Behind a robot's battery sits a piece that comes out at every battery swap. It shuts the battery in and carries the outer door. All its screws must be reachable from the rear.

The datum is the robot's axis, +y to the rear, z = 0 on the base plate.
- The battery's rear face is at y = 146. Its handle reaches y = 174 between z = 52 and 67.
- Two fixed ears end at y = 146.5, with M4 threads at x = ±91, z = 14.
- The door seats at y = 222 and takes M4 screws at x = ±40, z = 66.
- The door's inner face is round, about 234 mm from the axis at base-plate level.
- Screw ends may stand up at (0, 185) and (±90, 155).

The battery can push back with 72 N. We need 1,000 a year.

Two upright faces, 75.5 mm apart, have to be joined low down, under the battery's handle. A single 2 mm galvanised sheet with two bends does it, laser cut.

The front lip is 22 mm high and 196 mm wide. It lies against the fixed ears, 0.5 mm behind the battery, and its 5 mm holes leave room for position error. The fold into the floor stiffens it against the 72 N.

Behind y = 157 the floor narrows to 110 mm. At full width its rear corners would lie 243 mm from the axis, through the door's inner face at 234 mm.

The rear upright reaches 76 mm and is notched in the middle, which leaves two 30 mm ears. Each holds a pressed-in M4 nut for the door, so nobody has to reach behind it with a spanner. Openings 7 mm wide clear the screw ends below.

The model, in OpenSCAD:

```openscad
// Battery retainer. Its lip shuts the battery in; its two ears carry the door.

$fn = 96;
eps = 0.01;

WIDE_CLEAR = 5;  // for M4 screws far apart
SHEET_T = 2;
BEND_R = 2;
DOOR_SEAT_Y = 222;
BASE_Z = 74;
BASE_T = 5;
BASE_TOP = BASE_Z + BASE_T;
CASTER_X = 110;
CASTER_Y = 135;
CASTER_BOLTS = 40;
BATTERY_L = 236;
BATTERY_Y = 28;
RETAINER_X = 55;
RETAINER_Z = 155;
RETAINER_NOTCH_X = 25;
RETAINER_NOTCH_Z = 105;
RETAINER_LIP_X = 98;
RETAINER_WAIST_Y = 157;
CLINCH_NUT_HOLE = 5.4;
CORNER_R = 6;

function pair(x, y) = [[x, y], [-x, y]];

SKIRT_WELL = [0, 185];
// x, z; here z counts from the ground, BASE_TOP below the base plate's upper face
RETAINER_SCREWS = pair(91, 93);
DOOR_SCREWS = pair(40, 145);

FAR = 300;
TRAY_HALF = BATTERY_L / 2 + 0.5 + SHEET_T / 2;
TRAY_LIP = 22;
LIP_Y = BATTERY_Y + TRAY_HALF - SHEET_T / 2;  // outer face of the lip
HEIGHT = RETAINER_Z - BASE_TOP;
RELIEF_D = 7;
RETAINER_HOLES = concat([SKIRT_WELL], pair(CASTER_X - CASTER_BOLTS / 2, CASTER_Y + CASTER_BOLTS / 2));

// The space between the two uprights, grown by r from the centres of the bends.
module trough(r) {
    bend = BEND_R + SHEET_T;
    offset(r = r)
        translate([LIP_Y + bend, bend])
            square([DOOR_SEAT_Y - LIP_Y - 2 * bend, FAR]);
}

// The bent sheet from the side: y and z.
module profile() {
    intersection() {
        difference() {
            trough(BEND_R + SHEET_T);
            trough(BEND_R);
        }
        union() {
            translate([LIP_Y - 1, -1])
                square([DOOR_SEAT_Y - LIP_Y + 2, TRAY_LIP + 1]);
            translate([RETAINER_WAIST_Y, -1])
                square([DOOR_SEAT_Y - RETAINER_WAIST_Y + 1, HEIGHT + 1]);
        }
    }
}

// Extrudes a front view, x and z as drawn, from y0 to y1.
module front(y0, y1) {
    translate([0, y1, 0])
        rotate([90, 0, 0])
            linear_extrude(y1 - y0)
                children();
}

module upright_holes(d, spots) {
    for (p = spots)
        translate([p[0], p[1] - BASE_TOP])
            circle(d = d);
}

// Leaves the lip wide and the rest narrow.
module side_cut() {
    translate([0, 0, -eps])
        linear_extrude(RETAINER_Z)
            offset(r = CORNER_R)
                translate([RETAINER_X + CORNER_R, RETAINER_WAIST_Y + CORNER_R])
                    square(FAR);
}

difference() {
    translate([-RETAINER_LIP_X, 0, 0])
        rotate([90, 0, 90])
            linear_extrude(2 * RETAINER_LIP_X)
                profile();

    side_cut();
    mirror([1, 0, 0]) side_cut();

    front(0, FAR)
        upright_holes(WIDE_CLEAR, RETAINER_SCREWS);

    for (p = RETAINER_HOLES)
        translate([p[0], p[1], -eps])
            cylinder(d = RELIEF_D, h = SHEET_T + 2 * eps);

    front(DOOR_SEAT_Y - SHEET_T - eps, DOOR_SEAT_Y + eps) {
        upright_holes(CLINCH_NUT_HOLE, DOOR_SCREWS);
        translate([-RETAINER_NOTCH_X, RETAINER_NOTCH_Z - BASE_TOP])
            offset(r = CORNER_R)
                translate([CORNER_R, CORNER_R])
                    square([2 * (RETAINER_NOTCH_X - CORNER_R), 100 - 2 * CORNER_R]);
    }
}
```
